The pan drive of a camera gimbal needs a lid over its electronics that also holds a slip ring, 200 a year. From the drive housing's top face, a 48 mm spigot rises 3 mm, a 46 mm circuit board ends at 4 mm with parts up to 4 mm higher, and the hollow shaft ends at 7 mm; four M2.5 × 35 screws on a 53 mm circle run down into threads 18 to 26 mm below that face. The slip ring has a 12.4 mm body, a flange with three M2 screw holes on an 18 mm circle, and a nose that ends 33 mm below the flange and must reach 4 mm into the shaft; a cable leaves the board 19.5 mm off the axis, a status lamp sits at 3.5 and 20.5 mm on the opposite side, and the assembly passes through a 70 mm opening.

The slip ring's nose sets the height: its flange must sit at 7 - 4 + 33 = 36 mm. The board needs width only near the bottom, so the cover is stepped, with a 60 mm base and a 32 mm tower. That is round work, turned from aluminium 6061-T6, with the openings milled afterwards.

The base is 10 mm high. Its room is 48 mm across and fits over the housing's spigot, which centres the cover, and it leaves 4.5 mm above the board. The rim holds the four long screws. It is 6 mm thick in its upper half and tapers to 4.3 mm at the housing's face, where 0.75 mm is left outside the screw holes. With their heads at 10 mm they reach 25 mm below the face, 7 mm into the threads.

Walls of 1.5 mm are enough elsewhere. The tower's top is 3 mm, so that three M2 threads hold the slip ring, whose body fits a 12.5 mm hole. A 10 × 5 mm port lets the cable out, and a 2 mm hole shows the lamp. The 9 mm wide notch inside the rim is for the wires of the gimbal's other two drives, whose covers share this base; here it stays empty, and the wall outside it is also 0.75 mm at the foot.

The part in CadQuery (millimetres):

```python
"""Pan cover; the drive housing's top face lies at z = 26."""

import math
import cadquery as cq

CLEAR = {1.6: 1.8, 2: 2.2, 2.5: 2.7, 3: 3.4, 4: 4.5}


def polar(r, angle):
    return (r * math.cos(math.radians(angle)), r * math.sin(math.radians(angle)))


def ring_of(r, count, first=0):
    return [polar(r, first + 360 * k / count) for k in range(count)]


DRIVE_D = 58
FLANGE_D = 60
STATOR_D = 48
DRIVE_SCREWS = ring_of(26.5, 4, 45)
WIRE_R = 26.5
SEAM_Z = 26
COVER_Z = 36
COVER_WALL = 1.5
COVER_CAP_D = 32
COVER_RIM_L, CAP_LIP_D, CAP_LIP_L = 5, 34, 5
PAN_CAP_TOP, PAN_CAP_T = 62, 3
PORT_AT = (0, -19.5)
LAMP_AT = (3.5, 20.5)
WIRE_NOTCH = (7.8, 9, 3)
PORT_SIZE = (10, 5)
LAMP_D = 2
SLIP_RING_D, SLIP_RING_SCREWS = 12.4, ring_of(9, 3)


def drill(d, points, z, depth):
    return cq.Workplane("XY", origin=(0, 0, z)).pushPoints(points).circle(d / 2).extrude(depth)


def rectangle(w, h, r, x, y, z, depth):
    return cq.Workplane("XY", origin=(x, y, z)).rect(w, h).extrude(depth).edges("|Z").fillet(r)


def cover_profile(top, lid, hole=0):
    rim, cap, lip, room = FLANGE_D / 2, COVER_CAP_D / 2, CAP_LIP_D / 2, STATOR_D / 2
    return [(room + 0.3, SEAM_Z), (DRIVE_D / 2 - 0.4, SEAM_Z), (rim, COVER_Z - COVER_RIM_L), (rim, COVER_Z - 0.3), (rim - 0.3, COVER_Z),
            (cap, COVER_Z), (cap, top - CAP_LIP_L), (lip, top - CAP_LIP_L), (lip, top - 1), (lip - 1, top),
            (hole / 2, top), (hole / 2, top - lid), (cap - COVER_WALL, top - lid),
            (cap - COVER_WALL, COVER_Z - COVER_WALL), (room, COVER_Z - COVER_WALL), (room, SEAM_Z + 0.3)]


PAN_COVER_PROFILE = cover_profile(PAN_CAP_TOP, PAN_CAP_T, SLIP_RING_D + 0.1)


def drive_cover(profile):
    """The cover with its screw holes, wire notch, cable port and lamp hole."""
    return (
        cq.Workplane("XZ").polyline(profile).close().revolve(360, (0, 0, 0), (0, 1, 0))
        .cut(drill(CLEAR[2.5], DRIVE_SCREWS, SEAM_Z, COVER_Z - SEAM_Z))
        .cut(rectangle(*WIRE_NOTCH, WIRE_R - 2.6, 0, SEAM_Z, COVER_Z - COVER_WALL - SEAM_Z))
        .cut(rectangle(*PORT_SIZE, 1.6, *PORT_AT, COVER_Z, -COVER_WALL))
        .cut(drill(LAMP_D, [LAMP_AT], COVER_Z, -COVER_WALL))
    )


def make_pan_cover():
    return drive_cover(PAN_COVER_PROFILE).cut(drill(2, SLIP_RING_SCREWS, PAN_CAP_TOP, -PAN_CAP_T))


result = make_pan_cover()
```
